At the back of an indoor delivery cart, two nickel-plated copper strips meet the sprung contacts of a charging dock, and this part holds them apart and off the steel. From the centre of its panel's outer face, the strips are 90 x 14 mm, level, with centre lines 11 mm above and below and M3 screws 30 mm to each side; the steel panel is 1.5 mm thick, with an opening of 103 x 47 mm, corner radius 4.5 mm, and holes for M4 screws 12 mm above and below at 60 mm to one side and 20 mm above and below at 60 mm to the other. The strips carry 5 A at 43.2 V, must stand proud of the panel, are wiped with damp cloths, and go on 150 carts a year.

The block has to insulate, stay true when damp and hold threads. Acetal does all three and mills cleanly from flat bar, which suits 150 a year without a mould.

It is a stepped block. A flange of 136 x 60 x 8 mm lies behind the panel, and four M4 screws through the panel enter threads cut in it. They also take the dock's push on the strips.

The boss, 102 x 46 mm with 4 mm corners, passes the opening with 0.5 mm all round and stands 0.5 mm proud of the panel. It leaves 5 mm of plastic above and below the strips and 6 mm at their ends, and 8 mm lies between them, ample at 43 V.

The M4 holes are 24 mm apart on one side and 40 mm on the other, as in the panel. Turned over, the block doesn't fit, so it can't be mounted with its strips reversed.

The model, in build123d:

```python
"""Charging block. z = 0 is the panel's inner face, 1.5 mm behind the outer one; z points out of the cart and y up."""

from build123d import *

def grid(dx, dy):
    return [(x, y) for x in (-dx / 2, dx / 2) for y in (-dy / 2, dy / 2)]


def keyed(dx, dy, offset):
    """Four holes, of which two stand closer together, so that the piece fits one way up only."""
    return grid(dx, dy - 2 * offset)[:2] + grid(dx, dy)[2:]


HATCH_KEY = 8
CHARGE_FLANGE = (136, 60, 8)
CHARGE_BOSS = (102, 46, 2)
CHARGE_HOLES = keyed(120, 40, HATCH_KEY)
STRIP_PITCH = 22
STRIP_SCREW_PITCH = 60
HIGH = (Align.CENTER, Align.CENTER, Align.MAX)
CLEAR = {3: 3.4, 4: 4.5, 5: 5.5, 6: 6.6, 8: 9, 10: 11}
STRIP_SCREWS = grid(STRIP_SCREW_PITCH, STRIP_PITCH)

with BuildPart() as block:
    Box(*CHARGE_FLANGE, align=HIGH)
    with BuildSketch():
        RectangleRounded(*CHARGE_BOSS[:2], 4)
    extrude(amount=CHARGE_BOSS[2])
    with Locations(*CHARGE_HOLES):
        Hole(4 / 2)
    with Locations(*STRIP_SCREWS):
        Hole(CLEAR[3] / 2)

result = block.part
```
